Before launch a drone rests on a carriage between two upright side plates. One crosspiece under its centre of gravity carries the weight.

Heights are from the top of the carriage's front frame; distances forward are from that frame's middle.

- Side plates: 4 mm thick, inner faces 108 mm off centre. Each has a slot 16.2 mm long and 7.2 mm high, centred 33 mm forward and 90 mm up. They are held only well behind it.
- Front frame: 14 mm long, with a screw hole 31 mm to each side of centre.
- The belly's lowest line is about 61 mm up. The belly is nearly flat in the middle and curves upward towards the side plates.
- A 2 mm felt strip, 188 mm wide, lies between belly and crosspiece.
- Load: 185 N at rest, 370 N when the drone is set down hard.
- The drone slides off forward.
- Outdoor use, 40 a year.

The belly's curve, the slots and the frame below all have to meet in one piece, so it is printed in PA12.

The body is a beam 24 mm wide whose top follows the belly, offset for the felt. Pockets in both faces leave a 5 mm web between flanges and save material. At its shallowest, some 75 mm off centre, the beam is about 17 mm deep. The worst case is a belly that rests on the middle alone. Half the load, 185 N, then acts 96 mm from the support near each end: 18 N m. The middle section has about 2,400 mm³, which gives 7.5 MPa.

A tenon at each end, 16 × 7 mm, enters the side plate's slot. These plates are held only further back, so two 7 mm stays also lead the weight from the beam's ends down to the front frame. Each ends in a foot 6 mm thick with a 4.5 mm screw hole.

The part in build123d (millimetres):

```python
"""Cradle saddle."""

import math
from functools import cache
from build123d import *

LEFT, RIGHT = 1, -1
TOP, BOTTOM = 1, -1
BOND = 0.15  # glue line
PLAY = 0.1  # all round a tenon in its slot
TAPE_GAP = 0.06
CORNER = 3
HULL = (
    (-720, 8, -1, -12, -6, 0.7, 0.6),
    (-560, 38, 2, -78, -36, 0.86, 0.74),
    (-370, 73, 2, -166, -88, 0.93, 0.82),
    (-162, 101, -2, -250, -139, 0.95, 0.86),
    (0, 110, -7.5, -298, -159, 0.96, 0.88),
    (150, 113, -9, -324, -168, 0.96, 0.88),
    (280, 114, -9, -333, -171, 0.96, 0.88),
    (400, 112, -7, -322, -162, 0.96, 0.87),
    (525, 104, -8, -291, -146, 0.92, 0.82),
    (630, 91, -19, -256, -133, 0.84, 0.74),
    (730, 70, -41, -210, -120, 0.72, 0.64),
    (822, 40, -70, -150, -110, 0.56, 0.56),
)
LEAN = 0.022
SKID = 1.5
RAIL = (70, 80)
RAIL_TOP = -432
RAIL_HALF = RAIL[0] / 2
TRACK = (10, 1)  # hard steel strips along the rail's four edges, which the rollers run on
TRACK_Z = (RAIL_TOP + TRACK[1], RAIL_TOP - RAIL[1] - TRACK[1])
ROLLER = (30, 12)
ROLLER_Y = RAIL_HALF - ROLLER[1]
RAIL_PLAY = 0.6  # under and beside the rail, for the extrusion's tolerance
AXLE_Z = (TRACK_Z[0] + ROLLER[0] / 2 + 0.05, TRACK_Z[1] - ROLLER[0] / 2 - RAIL_PLAY)
STRIKER = (226, 240)
TRUSS = 4
TRUSS_Y = 108
CRADLE_X, CRADLE_OUTLINE, CRADLE_TENON, LINER = (254, 278), ((TRUSS_Y, -300), (TRUSS_Y, -326), (30, -364)), (258, 274, -309.5, -302.5), (94, 2)  # the liner: half width, and thickness
CRADLE_POCKET, CRADLE_WEB = ((0, -343), (68, -334), (68, -340), (29, -359)), 5  # pockets in both faces leave an I-beam
STAY_D, STAY_TOP, STAY_FOOT, STAY_SCREW_Y = 7, (96, -322), (25, 46, 6), 31  # down to the front frame (STRIKER: its rear and front); the stay's foot: from y, to y, thickness
CORD_D = 15
CORD_END = (ROLLER_Y - 0.1, 20, 58, CORD_D)  # width of the eye, barrel, length, cord


def block(x0, x1, y0, y1, z0, z1):
    (x0, x1), (y0, y1), (z0, z1) = sorted((x0, x1)), sorted((y0, y1)), sorted((z0, z1))
    return Solid.make_box(x1 - x0, y1 - y0, z1 - z0, Plane(origin=(x0, y0, z0)))


def rod(a, b, d, d_end=None):
    """A cylinder or cone from a to b."""
    run = Vector(b) - Vector(a)
    at = Plane(origin=a, z_dir=run)
    return Solid.make_cone(d / 2, d_end / 2, run.length, at) if d_end else Solid.make_cylinder(d / 2, run.length, at)


def figure(points, r=0):
    """A flat polygon that faces up, with corners of radius r."""
    turn = sum(a[0] * b[1] - b[0] * a[1] for a, b in zip(points, (*points[1:], points[0])))
    face = Face(Wire.make_polygon([(*p, 0) for p in (points if turn > 0 else points[::-1])]))
    return face.fillet_2d(r, face.vertices()) if r else face


def window(x0, x1, y0, y1, r=CORNER, grow=0):
    return figure([(x0 - grow, y0 - grow), (x1 + grow, y0 - grow), (x1 + grow, y1 + grow), (x0 - grow, y1 + grow)], r and r + grow)


def prism(face, z0, z1):
    return Solid.extrude(face.moved(Location((0, 0, z0))), (0, 0, z1 - z0))


def across(face, y0, y1):
    """A side view (x, z), drawn out from y0 to y1."""
    return Solid.extrude(face.moved(upright(y0)), (0, y1 - y0, 0))


def closed(*curves):
    """A wire through curves and corners in turn, with straight lines between them."""
    ends = [(c @ 0, c @ 1) if isinstance(c, Edge) else (Vector(c), Vector(c)) for c in curves]
    edges = []
    for curve, (_, a), (b, _) in zip(curves, ends, ends[1:] + ends[:1]):
        edges += [curve] * isinstance(curve, Edge) + ([Edge.make_line(a, b)] if (a - b).length > 1e-6 else [])
    return Wire(edges)


def steps(a, b, count):
    return [a + (b - a) * k / (count - 1) for k in range(count)]


def cut(*solids):
    add(solids, mode=Mode.SUBTRACT)


def aim(at, way, x=None):
    return Location(Plane(origin=at, z_dir=way, x_dir=x))


def upright(y):
    """For a plate drawn in side view, with its far face at y."""
    return aim((0, y, 0), (0, -1, 0), (1, 0, 0))


def athwart(x):
    """For a plate drawn in end view, with its rear face at x."""
    return aim((x, 0, 0), (1, 0, 0), (0, 1, 0))


def point(place, *p):
    return (place * Location(Vector(*p))).position


HULL_LINES = [Edge.make_spline([row[k:k + 3] for row in HULL], parameters=[row[0] for row in HULL]).geom_adaptor() for k in (1, 4)]


def hull_row(x):
    return [v for line in HULL_LINES for v in line.Value(x).Coord()]


def quarter(x, face, inset=0):
    """Control points (y, z) of the section at x, from its widest line to the crest."""
    row, ahead = hull_row(x), hull_row(x + 1)
    under = lambda k: inset * math.hypot(1, ahead[k] - row[k])
    k = 1 if face == TOP else 2
    half, mid, full, high = row[0], row[3], row[3 + k], row[k] - row[3]
    outside = ((half, mid), (half - LEAN * full * abs(high), mid + full * high), (full * half, mid + high - face * LEAN * full * half), (0, mid + high))
    return [(y - a * under(0), z - face * b * under(k)) for (y, z), (a, b) in zip(outside, ((1, 0), (1, 0.55), (0.55, 1), (0, 1)))]


ROUND = ((LEFT, TOP, 1), (RIGHT, TOP, -1), (RIGHT, BOTTOM, 1), (LEFT, BOTTOM, -1))  # side, face, way


def hull_curves(x, inset, quarters, way=1):
    return [Edge.make_bezier(*[(x, side * y, z) for y, z in quarter(x, face, inset)[::turn * way]]) for side, face, turn in quarters[::way]]


def hull_stations(x0, x1):
    return steps(x0, x1, max(3, round((x1 - x0) / 45) + 1))


@cache
def hull_body(x0, x1, inset=0):
    return Solid.make_loft([closed(*hull_curves(x, inset, ROUND)) for x in hull_stations(x0, x1)])


def bore(place, d, depth, above=3):
    return rod(point(place, 0, 0, above), point(place, 0, 0, -depth), d)


COLLAR_TOP = AXLE_Z[0] + CORD_END[1] / 2 + 10
STAY_SCREWS = [(sum(STRIKER) / 2, side * STAY_SCREW_Y) for side in (LEFT, RIGHT)]


@cache
def make_cradle_saddle():
    """Carries the drone's weight on a felt liner, which follows the belly. It is tenoned into both side plates and stayed down to the front frame.
    x points forward and z up; the front frame's middle is at x = 233, and its top at z = -395.95."""
    (x0, x1), (inner, outer, thick), (x, _) = CRADLE_X, STAY_FOOT, STAY_SCREWS[0]
    with BuildPart() as saddle:
        with BuildSketch(Plane.YZ.offset(x0)):
            add(figure([*CRADLE_OUTLINE, *[(-y, z) for y, z in CRADLE_OUTLINE[::-1]]]))
        extrude(amount=x1 - x0)
        pocket = figure([*CRADLE_POCKET, *[(-y, z) for y, z in CRADLE_POCKET[:0:-1]]], 1.5)
        cut(*[prism(pocket, -(x1 - x0 - CRADLE_WEB) / 2, (x1 - x0 - CRADLE_WEB) / 2).moved(athwart(face)) for face in CRADLE_X])
        cut(hull_body(x0 - 9, x1 + 9, -SKID - BOND - LINER[1] - TAPE_GAP))
        for side in (LEFT, RIGHT):
            add(across(window(*CRADLE_TENON, 0), side * (TRUSS_Y - 1), side * (TRUSS_Y + TRUSS - PLAY)))
            add(block(*STRIKER, side * inner, side * outer, COLLAR_TOP, COLLAR_TOP + thick))
            add(rod((x, side * (outer - STAY_D + 1), COLLAR_TOP + thick / 2), ((x0 + x1) / 2, side * STAY_TOP[0], STAY_TOP[1]), STAY_D))
        cut(*[bore(Pos(x, y, COLLAR_TOP + thick), 4.5, thick + 1) for x, y in STAY_SCREWS])
    return saddle.part


result = make_cradle_saddle()
```
